- The stiff middle of a floor-cleaning roller that measures 40 mm over its rubber fins.
- Rubber is moulded round it along its whole length; the fins need at least 7 mm of free height above a thin rubber base.
- Each end takes a bonded cap with a plug of 18.9 mm diameter, 8 mm long. The flanges of the caps seat on the ends, 162.5 mm apart.
- One cap is driven: 0.05 N m in use, 0.15 N m when hair jams it, at 1,100 rpm.
- The roller hangs between bearings at its ends and must not bow into its hood, about 1 mm away.
- Damp dust and hair; low weight counts.
- 200,000 a year.

A plain tube does all of this. Its 19 mm bore takes the plugs with 0.05 mm a side for glue. The 22 mm outside leaves 9 mm to the roller's rim: enough for 7 mm fins on a rubber base.

Bending is no issue. A jam puts 0.15 N m / 20 mm = 7.5 N on the fins. At mid-span that bows the tube by 7.5 × 162.5³ / (48 × 69,000 × 5,100) = 0.002 mm.

A moulded plastic core would need draft: at 0.5° over this length, 1.4 mm a side, so the wall or the bore would vary. Drawn tube is straight and even from end to end. In aluminium 6063-T6 it weighs 42 g, about a third of the same tube in steel, and doesn't rust in damp dust.

It is sawn to 162.5 mm and tumbled, which takes the burrs off the ends where the caps seat. Then it must be degreased and its outside coated with a bonding primer, because rubber doesn't stick to bare aluminium: in a jam only the rubber's shrinkage would keep it from slipping round the smooth tube, and that grip fades with time.

CAD program (build123d, mm):

```python
"""Roller core."""

import math
from build123d import *

DRAFT = 1
CORE_X = (-77.5, 85)
CORE_D = 22
CORE_WALL = 1.5


def discs(d, *spots):
    with BuildSketch() as sketch:
        with Locations(*(spots or [(0, 0)])):
            Circle(d / 2)
    return sketch.sketch


def draw(sketch, start, end, mode=Mode.ADD, draft=DRAFT, on=Plane.XY):
    """Extrudes the sketch from level start to level end above a plane; it narrows on the way by its draft."""
    faces = [face for part in (sketch if isinstance(sketch, list) else [sketch]) for face in (on.offset(start) * part).faces()]
    extrude(Sketch(faces), abs(end - start), dir=on.z_dir * math.copysign(1, end - start), taper=draft, mode=mode)


def plain(sketch, start, end, mode=Mode.ADD, on=Plane.XY):
    """The same without draft."""
    draw(sketch, start, end, mode, 0, on)


CORE_L = CORE_X[1] - CORE_X[0]

with BuildPart() as core:
    plain(discs(CORE_D) - discs(CORE_D - 2 * CORE_WALL), 0, CORE_L)

result = core.part
```
